On the front of a wheel hub, 60 times a year, this cap retains a bearing and carries a toothed pulley that takes up to 2.1 N m off the wheel, with 220 N of belt pull to one side. From the hub's front face outward: a 6808 bearing's inner ring, 40 mm in bore, lies flush at 0 with its land ending at 43.8 mm diameter; the hub has eight M3 threads on a 33.5 mm circle, at 0°, 180° and every 60° from 30°; an M6 thread in the axle begins 33 mm behind the face, and its screw must pull the hub home through the cap. A fixed plate with a 52 mm hole surrounds the cap up to 4, another with a 21 mm hole stands from 19 to 22, and the pulley (16 mm bore, M4 set screw) occupies 23 to 35, all outdoors.

I turn disc and stub in one piece from 6061 and anodise it, so the pulley's seat runs true to the disc without another joint. The disc is 44 mm across and 5 thick. Its contact face is only 43 mm, so it presses on the bearing's inner ring, and the rim stands 0.6 mm off the bearing's face.

The stub is 19 mm thick up to the pulley, 1 mm clear of the plate around it, then steps down to 16 mm; the step places the pulley. At the stub's root 220 N act 24 mm out. That is 5.3 N m on a 19 mm section with a 6.6 mm hole, or 8 MPa.

The M6 head sinks 7 mm into the stub's end, and a 70 mm screw then grips 9 mm of the axle's thread. A flat 0.5 mm deep takes the set screw. The M3 screws are countersunk. The cap has no spigot, so their cones alone centre it on the hub: with the play of their threads the pulley may run about 0.1 mm off centre, which a toothed belt bears.

The part in CadQuery (millimetres):

```python
"""Drive cap."""

from math import cos, radians, sin

import cadquery as cq


def polar(radius, angle):
    return radius * cos(radians(angle)), radius * sin(radians(angle))


def circle_of(count, pitch_d, start=0):
    return [polar(pitch_d / 2, start + 360 * k / count) for k in range(count)]


LEAD_IN = 0.5
SLIP = 0.04  # off the shaft of a pilot that is put in by hand
METRIC = {3: (0.5, 3.4, 5.5, 6.5), 4: (0.7, 4.5, 7, 8), 5: (0.8, 5.5, 8.5, 10), 6: (1, 6.6, 10, 11)}
FLAT_DEPTH = 0.5
HUB_Y = (-51, 38)
HUB_CAP, HUB_CAP_CIRCLE = (44, 5), 33.5
HUB_CAP_SCREWS = circle_of(6, HUB_CAP_CIRCLE, 30) + circle_of(2, HUB_CAP_CIRCLE)
PULLEY_5M_Y = (-86, -74)
DRIVE_STUB_D = 16

STUB_END, STUB_SUNK = HUB_Y[0] - PULLEY_5M_Y[0], 7


def drive_cap_blank():
    d, thick = HUB_CAP
    edge = 0.3
    stub, hole, wide, foot = DRIVE_STUB_D - SLIP, METRIC[6][1], METRIC[6][3], HUB_Y[0] - PULLEY_5M_Y[1]
    return (
        cq.Workplane("XZ")
        .polyline([
            (hole / 2, 0),
            ((d - 1) / 2, 0),
            ((d - 1) / 2, 0.6),
            (d / 2, 0.6),
            (d / 2, thick - edge),
            (d / 2 - edge, thick),
            ((stub + 3) / 2, thick),
            ((stub + 3) / 2, foot),
            (stub / 2, foot),
            (stub / 2, STUB_END - LEAD_IN),
            (stub / 2 - LEAD_IN, STUB_END),
            (wide / 2, STUB_END),
            (wide / 2, STUB_END - STUB_SUNK),
            (hole / 2, STUB_END - STUB_SUNK),
        ])
        .close()
        .revolve(360, (0, 0), (0, 1))
    )


def make_drive_cap():
    """The right wheel's cap, with a stub for the pulley."""
    shaft_flat = (
        cq.Workplane("XY")
        .box(DRIVE_STUB_D, 2 * DRIVE_STUB_D, 10, centered=(False, True, False))
        .translate((DRIVE_STUB_D / 2 - FLAT_DEPTH, 0, STUB_END - 10))
    )
    return (
        drive_cap_blank()
        .cut(shaft_flat)
        .copyWorkplane(cq.Workplane("XY", origin=(0, 0, HUB_CAP[1])))
        .pushPoints(HUB_CAP_SCREWS)
        .cskHole(METRIC[3][1], 2.24 * 3, 90)
    )


result = make_drive_cap()
```
